A chiller's reservoir holds coolant down to −5 °C. Its four sides need insulation, so that no dew forms in a room at 25 °C and 50 % humidity (dew point 13.9 °C).

The reservoir is polypropylene, 170 mm wide and 190 mm from rear to front, with upright corners of 25 mm radius. It stands over a steel deck: its underside is 5 mm above the deck and its top 115 mm. On the front face a level fitting with a 14 mm flange sits 50 mm right of the middle (seen from behind) and 41 mm above the deck. It is welded on beforehand, and its hose comes later.

Two straps pass down outside the insulation. They will be bent to suit it, with at most 8 mm between reservoir and strap. We build 2,000 chillers a year, with one set each.

Closed-cell foam keeps moist air from the cold wall. At 6 mm thick, with 0.036 W/mK and an air film of 8 W/m²K, the outside falls to 25 − 30 × 0.125 / 0.2917 = 12.1 °C. That is 1.8 °C below the dew point, so a band of 6 mm gathers dew. This one is 8 mm thick: 25 − 30 × 0.125 / 0.3472 = 14.2 °C. That is only just above the dew point, but the straps leave no room for more.

One band goes round all four sides, so there is a single seam. I put the seam at the level fitting, which needs an opening anyway: a 14 mm square cut, half in each end. The band can then be opened and wrapped round a reservoir that already has its fitting. The ends butt and are glued to each other, as even a 1 mm gap leaves cold wall bare for dew. The model shows the band closed.

Once the hose is on, two layers of 3 mm foam tape are stuck on the band over the window. Each is a 30 mm square with a hole for the hose and a slit to slip it on, and the slits point opposite ways. With about 6 mm of still air behind them (0.12 m²K/W), their outside stays at 25 − 30 × 0.125 / 0.4117 = 15.9 °C.

The band is 115 mm high and stands on the deck, so it also closes the 5 mm gap under the reservoir. Glue holds poorly on polypropylene, and the band is glued to the deck instead. It is die-cut flat and set warm over a form, so the corners lie close.

The model, in OpenSCAD:

```openscad
// Tank jacket. Foam band round the reservoir, whose ends meet at the level spigot

$fn = 96;

DECK_Z = 283;
TANK = [170, 190, 110];
TANK_R = 25;
FOAM = 8;  // 6 gathers dew, and the straps leave no room for more than 8
PAD = 6;  // under the reservoir
PAD_SQUEEZE = 1;
TANK_Z = DECK_Z + PAD - PAD_SQUEEZE;
TANK_TOP = TANK_Z + TANK[2];
WELD_LAND = 4;
LEVEL_X = 50;
LEVEL_LOW_Z = 324;
LEVEL_D = 6;

x = (TANK[0] + FOAM) / 2;
y = (TANK[1] + FOAM) / 2;
height = TANK_TOP - DECK_Z;
window = LEVEL_D + 2 * WELD_LAND;

module rounded_rectangle(size, radius) {
    offset(r = radius)
        square([size[0] - 2 * radius, size[1] - 2 * radius], center = true);
}

// Closed band of thickness t round a rounded rectangle.
module band(size, radius, t, width) {
    linear_extrude(width)
        difference() {
            rounded_rectangle([size[0] + 2 * t, size[1] + 2 * t], radius + t);
            rounded_rectangle(size, radius);
        }
}

difference() {
    band([TANK[0], TANK[1]], TANK_R, FOAM, height);

    // Window round the level spigot. The band's ends butt at its middle, and are drawn as glued
    translate([LEVEL_X, y, LEVEL_LOW_Z - DECK_Z])
        cube([window, 2 * FOAM, window], center = true);
}
```
